Under the left side of an air-bearing table, two posts hold the side pads that set its line of travel, one near each end. 24 a year.

Datum: where the pad's horizontal axis meets the stone rib. Depth counts from the rib, u toward the table's middle.

- Pad: on an M16×1 stud, thread 22.5 to 39.5 deep, set from behind by key, then locked from the table's end. Keep 22 free for the pad; two M3 heads reach 23.5 at u = 14, 8 above and below the axis.
- Its air, 5 bar: an M3 elbow at u = 28, on the axis.
- Table: underside 25 above the axis; M6 threads at u = ±41, depth 39; sealed air port at u = 28, depth 27.
- Limit sensor under the front post: seat 25 below the axis, M3 at u = −9 and −1, depth 48.
- Shock absorber: 10 mm tip, strikes at u = −50, depth 41, 4 above the axis, with 1 kN.

The pad presses with 460 N.

Table above, sensor below and shock absorber at the end fix three faces, so I make the post a plain block, 100 × 50 × 34, milled from 6061 aluminium.

The stud's thread is 20 deep. Behind it an 18 mm hole lets the key in. An M4 lock screw reaches the stud through a long hole from the end face, so it can be tightened with the table in place.

The pad pushes 25 below the table's underside. The block tips about its edge, 17 from the screws: 460 × 25 / 17 = 680 N, or 340 N for each M6. The absorber's tip strikes the end face clear of the lock hole, at 1,000 / 78.5 = 13 N/mm².

Front and rear posts need opposite hands. Screw seats, air port and sensor threads are therefore repeated above and below, and one part turned over serves both ends. The air port that faces down is closed by an M4 plug. Two shallow holes clear the pad's screw heads.

The model, in build123d:

```python
"""Pad post. From the brief's datum: x is u, z the depth from the rib, and y up on the front post, down on the rear one. Alike above and below, so that it serves both ends. Its lock screw is reached from the table's end."""

from build123d import *

RIGHT, BACK, UP = Vector(1, 0, 0), Vector(0, 1, 0), Vector(0, 0, 1)
FRONT = -BACK
DOWN = -UP
SIDES = (-1, 1)
PITCH = {2: 0.4, 3: 0.5, 4: 0.7, 5: 0.8, 6: 1, 8: 1.25, 10: 1.5, 12: 1.75, 20: 2.5}
CLEAR = {2: 2.4, 3: 3.4, 4: 4.5, 5: 5.5, 6: 6.6, 8: 9, 10: 11, 12: 13.5}
COUNTERBORE = {2: 4.4, 3: 6, 4: 8, 5: 9.5, 6: 11, 8: 14, 10: 18, 12: 20}
PAD_ROOM = 22
STUD_D = 16
RETAINER_SCREWS = [(14, -8), (14, 8)]
PAD_PORT, LOCK_Z = 28, 31  # air port's u, lock screw's depth from the rib
PLUNGER_D = 15
RIB_IN = 122
POST_L = 100
POST_W = 34
POST_H = 50
POST_SCREW_U = 41
POST_SCREW_X = 83
GALLERY_X = 95
POST_THREAD, POST_LOCK_THREAD = 20, 20
SENSOR_X = 74
SENSOR_SCREWS = (-9, -1)
FOOTED = (Align.CENTER, Align.CENTER, Align.MIN)


def about(size, middle=0):
    return middle - size / 2, middle + size / 2


def facing(at, way, x=None):
    """The place at a point whose z axis points along way."""
    return Location(Plane(origin=Vector(at), z_dir=way, x_dir=x))


def section_plane(axis, at):
    return {"X": Plane.YZ.offset(at), "Y": Plane.XZ.offset(-at), "Z": Plane.XY.offset(at)}[axis]


def push(sketch, axis, span, mode):
    extrude(sketch, amount=max(span) - min(span), dir={"X": RIGHT, "Y": BACK, "Z": UP}[axis], mode=mode)


def block(x, y, z, r=0, axis="Z", mode=Mode.ADD):
    """A block between limits; its edges along axis have the radius r."""
    spans = {"X": x, "Y": y, "Z": z}
    span = spans.pop(axis)
    u, v = spans.values()
    with BuildSketch(section_plane(axis, min(span))) as section:
        with Locations((sum(u) / 2, sum(v) / 2)):
            Rectangle(abs(u[1] - u[0]), abs(v[1] - v[0]))
        if r:
            fillet(section.vertices(), r)
    push(section.sketch, axis, span, mode)


def bosses(points, way, d, length, mode=Mode.ADD):
    with Locations(*[facing(point, way) for point in points]):
        Cylinder(d / 2, length, align=FOOTED, mode=mode)


def holes(points, way, d, depth):
    bosses(points, way, d, depth, Mode.SUBTRACT)


def threaded(points, way, m, depth, pitch=None):
    """Threads that run through, or into a drilling; they are drawn plain, whatever their pitch."""
    holes(points, way, m, depth)


def reamed(points, way, d, depth):
    """H7."""
    holes(points, way, d, depth)


def tapped(points, way, m, depth):
    """Blind threads; the core hole runs three pitches deeper."""
    threaded(points, way, m, depth)
    holes(points, way, round(m - PITCH[m], 1), depth + 3 * PITCH[m])


def counterbored(points, way, m, seat, depth):
    holes(points, way, COUNTERBORE[m], seat)
    holes(points, way, CLEAR[m], depth)


def pad_mount(place, thread, duct):
    """What the carrier of a pad has: the stud's thread, room for the retainer's screws, and the air port."""
    plane = Plane(place)
    stud, port, *heads = (plane.from_local_coords((u, v, PAD_ROOM)) for u, v in [(0, 0), (PAD_PORT, 0), *RETAINER_SCREWS])
    if thread:
        threaded([stud], plane.z_dir, STUD_D, thread, pitch=1)
    holes(heads, plane.z_dir, 6, 3)
    threaded([port], plane.z_dir, 3, 4.5)
    holes([port], plane.z_dir, 2.5, duct)


sprung = False

back = PAD_ROOM + POST_W
with BuildPart() as post:
    block(about(POST_L), about(POST_H), (PAD_ROOM, back))
    pad_mount(Location(), 0 if sprung else POST_THREAD, RIB_IN - GALLERY_X - PAD_ROOM + 3.5)
    if sprung:
        reamed([(0, 0, PAD_ROOM)], UP, PLUNGER_D, POST_W)
        threaded([(0, 0, back)], DOWN, STUD_D, POST_W - POST_THREAD, pitch=1)
    else:
        holes([(0, 0, back)], DOWN, STUD_D + 2, POST_W - POST_THREAD)
    holes([(-POST_L / 2, 0, LOCK_Z)], RIGHT, CLEAR[4], POST_L / 2 - POST_LOCK_THREAD)
    threaded([(-POST_LOCK_THREAD, 0, LOCK_Z)], RIGHT, 4, POST_LOCK_THREAD - 4)
    for side in SIDES:
        y, way = side * POST_H / 2, FRONT * side
        counterbored([(u * POST_SCREW_U, y, RIB_IN - POST_SCREW_X) for u in SIDES], way, 6, 6.5, POST_H)
        holes([(PAD_PORT, y, RIB_IN - GALLERY_X)], way, 3.3, POST_H / 2 + 1.2)
        threaded([(PAD_PORT, y, RIB_IN - GALLERY_X)], way, 4, 5.5)
        tapped([(u, y, RIB_IN - SENSOR_X) for u in SENSOR_SCREWS], way, 3, 7)

result = post.part
```
